Fitters set an air slide's stroke with this screw, by hand and from the front. It runs in an M8x1 thread through a bracket 8.5 mm thick, whose front face is the datum, and is locked there by a nut 4 mm thick. Its rear end carries a soft tip 6.5 mm across and 4.5 mm tall, held by a lip 0.9 mm thick with a 2.7 mm hole; above the lip the tip has a 3.8 mm recess. At full stroke the tip's face must stand 12.5 mm behind the datum, and the screw must advance 5 mm from there. Tooling may sweep the plane 10.5 mm ahead of the datum. Blows reach 210 N through the tip. One per slide, 6,000 a year.

The length adds up from the front: 5 mm of adjustment, 4 mm of nut and 8 mm in the bracket make 17 mm of thread. At full stroke the front end then stands 9 mm ahead of the bracket, 1.5 mm short of the tooling's plane.

I turn the screw from free-cutting steel and nickel plate it. A 4 mm hexagon socket, 4 mm deep, is broached in the front end, so the fitter can hold the setting while the nut is tightened.

At the rear, a neck 3 mm across and 1.1 mm long takes the tip's lip, and a 3.6 mm barb with a tapered lead keeps it on. The barb ends 2.1 mm above the shoulder, so the tip can give 2.4 mm before steel meets steel. The thread's end is chamfered down to 6.5 mm, the tip's own diameter, and screw and tip go through the bracket together.

CAD program (OpenSCAD, mm):

```openscad
// Adjuster. z from the socket end.

$fn = 96;

FINE_EDGE = 0.2;
FIT = 0.05;  // play of the hexagon key, added to the socket's width across flats
MOULDED_PLAY = 0.2;
DRILL_POINT = 140;
PLATE_EDGE = 0.4;
CUSHION_LIP = 0.9;
ADJUSTER_M = 8;
ADJUSTER_LENGTH = 21.5;
ADJUSTER_KEY = 4;
ADJUSTER_SOCKET = 4;
ADJUSTER_PILOT = 5;
// about 200 N/mm; it can give 2.4 before steel meets steel
TIP_D = 6.5;
TIP_THICK = 4.5;
// on the adjuster's end, for the tip
BARB_NECK_D = 3;
BARB_D = 3.6;
BARB_LENGTH = 1;
BARB_LEAD = 0.6;
CUSHION_NECK = CUSHION_LIP + MOULDED_PLAY;
ADJUSTER_THREAD = ADJUSTER_LENGTH - TIP_THICK;
ADJUSTER_STEEL = ADJUSTER_THREAD + CUSHION_NECK + BARB_LENGTH;
ADJUSTER_LEAD = (ADJUSTER_M - TIP_D) / 2;
eps = 0.01;

// The room of a hole along -z, with its chamfered mouth and the drill's point.
module drilled(d, depth, mouth = FINE_EDGE, point = DRILL_POINT) {
    rotate_extrude()
        polygon([
            [0, -depth - d / 2 / tan(point / 2)],
            [d / 2, -depth],
            [d / 2, -mouth],
            [d / 2 + mouth, 0],
            [d / 2 + mouth, eps],
            [0, eps]
        ]);
}

// The room of a hexagon socket along -z.
module hexagon(flats, depth) {
    translate([0, 0, -depth])
        cylinder(r = flats / 2 / cos(30), h = depth, $fn = 6);
}

module adjuster() {
    difference() {
        rotate_extrude()
            polygon([
                [0, 0],
                [ADJUSTER_M / 2 - ADJUSTER_LEAD, 0],
                [ADJUSTER_M / 2, ADJUSTER_LEAD],
                [ADJUSTER_M / 2, ADJUSTER_THREAD - ADJUSTER_LEAD],
                [ADJUSTER_M / 2 - ADJUSTER_LEAD, ADJUSTER_THREAD],
                [BARB_NECK_D / 2, ADJUSTER_THREAD],
                [BARB_NECK_D / 2, ADJUSTER_STEEL - BARB_LENGTH],
                [BARB_D / 2, ADJUSTER_STEEL - BARB_LENGTH],
                [BARB_D / 2, ADJUSTER_STEEL - BARB_LEAD],
                [BARB_D / 2 - BARB_LEAD, ADJUSTER_STEEL],
                [0, ADJUSTER_STEEL]
            ]);
        rotate([180, 0, 0])
            drilled(ADJUSTER_KEY, ADJUSTER_PILOT, PLATE_EDGE);
        translate([0, 0, ADJUSTER_SOCKET])
            hexagon(ADJUSTER_KEY + FIT, ADJUSTER_SOCKET + eps);
    }
}

adjuster();
```
